- Push handle and uprights of a caddy for a pool robot. Loaded, the caddy weighs 36 kg.
- Datum: the floor, midway between the legs.
- Legs: two spigots, 27 mm across, 237 mm to each side, ending at 330 mm. They have cross holes for M6 bolts, front to back, at 210 and 297 mm. The handle's feet stand at 181 mm.
- Cable hook: a 16 mm tube that meets each upright from the front at 814 mm and carries 70 N of coiled cable. The coil reaches up to 1,027 mm.
- A 16 mm crossbar joins the uprights at 624 mm.
- Use: tipped back onto its wheels with about 150 N at the grip; pushed by adults of any height.
- The handle comes off for shipping.
- Splashed with pool water, stored damp.
- 3,000 a year.

Grip and both uprights are one tube, bent twice, so there is no joint where the hands pull. The grip's centre is 1,043 mm up, a usual pushing height, which puts its underside level with the top of the coil.

The spigots ask for a bore just over 27 mm. A 32 mm tube with 2 mm walls has 28. Tipping puts 75 N on each upright. At the upper bolt hole, 746 mm below the grip, that is 56 Nm. With the 6.6 mm holes taken off the tube's front and back it gives about 58 MPa, even if the spigot carried nothing. 6061-T6 has plenty left there, and the welds for hook and crossbar sit higher, where the bending is less.

The bends have a 60 mm radius, nearly twice the tube's diameter. That stretches the outer wall by 16/60, about 27%, and 6061-T6 breaks at about 10%: bent in that temper, the tube would crack. The softer T4 temper breaks at about 20%, which is still too little. So the radius must grow from the 60 mm drawn to 100 mm, where the stretch is 16%; that leaves 274 mm of straight grip. The tube is bent in T4, over a mandrel that keeps the wall from buckling, and then aged to T6. The first bends are checked for cracks. After bending, four bolt holes are drilled through, and one 16.2 mm socket in the front of each upright, which locates the hook for welding. Powder coating follows the welding.

The model, in FreeCAD:

```python
"""Caddy handle."""

import math
import FreeCAD as App
import Part
from FreeCAD import Vector

POST_Y = 237
TUBE_D = 32
TUBE_WALL = 2
HANDLE_Z = 1043
HANDLE_BEND = 60
HANDLE_BOLTS = (210, 297)
ROD_D = 16
HOOK_LOW = 814
BASE_BEAM = 181


def bore(d, x0, x1, at=(0, 0)):
    """A round cutter along x, at (y, z)."""
    return Part.makeCylinder(d / 2, x1 - x0, Vector(x0, *at), Vector(1, 0, 0))


def tube(points, bend, d, wall):
    """A tube bent through the corner points."""
    points = [Vector(*p) for p in points]
    edges, start = [], points[0]
    for before, corner, after in zip(points, points[1:], points[2:]):
        a, b = (before - corner).normalize(), (after - corner).normalize()
        half = a.getAngle(b) / 2
        reach = bend / math.tan(half)
        middle = corner + (a + b).normalize() * (bend / math.sin(half) - bend)
        arc_start, arc_end = corner + a * reach, corner + b * reach
        edges.append(Part.LineSegment(start, arc_start).toShape())
        edges.append(Part.Arc(arc_start, middle, arc_end).toShape())
        start = arc_end
    edges.append(Part.LineSegment(start, points[-1]).toShape())
    path = Part.Wire(edges)

    outer, inner = [
        path.makePipeShell([Part.Wire(Part.makeCircle(r, points[0], points[1] - points[0]))], True, False)
        for r in (d / 2, d / 2 - wall)
    ]
    return outer.cut(inner)


HANDLE_PATH = [(0, -POST_Y, BASE_BEAM), (0, -POST_Y, HANDLE_Z), (0, POST_Y, HANDLE_Z), (0, POST_Y, BASE_BEAM)]

handle = tube(HANDLE_PATH, HANDLE_BEND, TUBE_D, TUBE_WALL)
for s in (-1, 1):
    for z in HANDLE_BOLTS:
        handle = handle.cut(bore(6.6, -20, 20, (s * POST_Y, z)))
    handle = handle.cut(bore(ROD_D + 0.2, 0, 20, (s * POST_Y, HOOK_LOW)))

result = handle
Part.show(result)
```
